Seven of these on each take-out tool, 700 a year, hold upright posts of 15.97 mm diameter beside slotted rails, and users reset them with a hex key. With the post's axis as datum, the line of the rail's 6.2 mm groove must be settable anywhere from 21 to 60 mm away, measured along the piece, and the piece may also lie up to 25 degrees askew on the rail; the groove takes M4 nuts 17 mm long, with the thread 5.4 mm from one end. The post must also slide and turn for setting, then hold against 9 N along its axis and 5.3 N sideways, acting up to 112 mm above the rail's face.

A flat bar with a clamp at one end and slots at the other does both settings. I mill it from 6061, 95 x 22 x 10 mm.

Two parallel slots, 4.5 mm wide, let the screws sit from 18 to 66 mm from the post. At 25 degrees askew, one screw sits 5.5 x tan 25° = 2.6 mm nearer the post than the middle of the pair and the other as much farther, which leaves 20.6 to 63.4 mm. Two screws stop the bracket from swivelling once tight. Their 11 mm pitch just lets two nuts lie back to back in one groove, which takes 2 x 5.4 = 10.8 mm.

The 16 mm bore is slit by 1.5 mm through the nose, and an M4 cross screw closes it. At 1.5 N m it pulls with about 1.5 / (0.2 x 0.004) = 1,900 N. The clamp is drilled and tapped before it is slit, so the hole runs straight.

The screw's 7.5 mm counterbore sets the thickness: 10 mm leaves 1.25 mm above and below. Strength doesn't, since 5.3 x 112 + 9 x 60 = 1,134 N mm on the slotted section's 217 mm³ is 5.2 MPa.

The model, in CadQuery:

```python
"""Bracket."""

import cadquery as cq

M4_CLEAR = 4.5
M4_HEAD_CLEAR = 7.5
BRACKET_W, BRACKET_T, BRACKET_TAIL, BRACKET_NOSE, BRACKET_R = 22, 10, 74, 21, 1.5
SLOT_PITCH, SLOT_NEAR, SLOT_FAR = 11, 18, 66
CLAMP_BORE, SLIT, CLAMP_SCREW_X, CLAMP_HEAD_DEPTH = 16, 1.5, 14.5, 4.2

bracket = (
    cq.Workplane("XY")
    .center((BRACKET_NOSE - BRACKET_TAIL) / 2, 0)
    .rect(BRACKET_NOSE + BRACKET_TAIL, BRACKET_W)
    .extrude(BRACKET_T)
    .edges("|Z")
    .fillet(BRACKET_R)
    .faces(">Z")
    .workplane(origin=(-(SLOT_NEAR + SLOT_FAR) / 2, 0, 0))
    .rarray(1, SLOT_PITCH, 1, 2)
    .slot2D(SLOT_FAR - SLOT_NEAR + M4_CLEAR, M4_CLEAR)
    .cutThruAll()
    .faces(">Z")
    .workplane(origin=(0, 0, 0))
    .hole(CLAMP_BORE)
    .edges(cq.selectors.RadiusNthSelector(-1))
    .chamfer(0.4)
)

clamp_screw = cq.Workplane("ZX", origin=(CLAMP_SCREW_X, BRACKET_W / 2, BRACKET_T / 2))
bracket = (
    bracket.copyWorkplane(clamp_screw)
    .cboreHole(M4_CLEAR, M4_HEAD_CLEAR, CLAMP_HEAD_DEPTH, BRACKET_W / 2)
    .copyWorkplane(clamp_screw)
    .hole(4)  # M4 beyond the slit
)

slit = cq.Workplane("XY").box(BRACKET_NOSE, SLIT, BRACKET_T, centered=(False, True, False))

result = bracket.cut(slit)
```
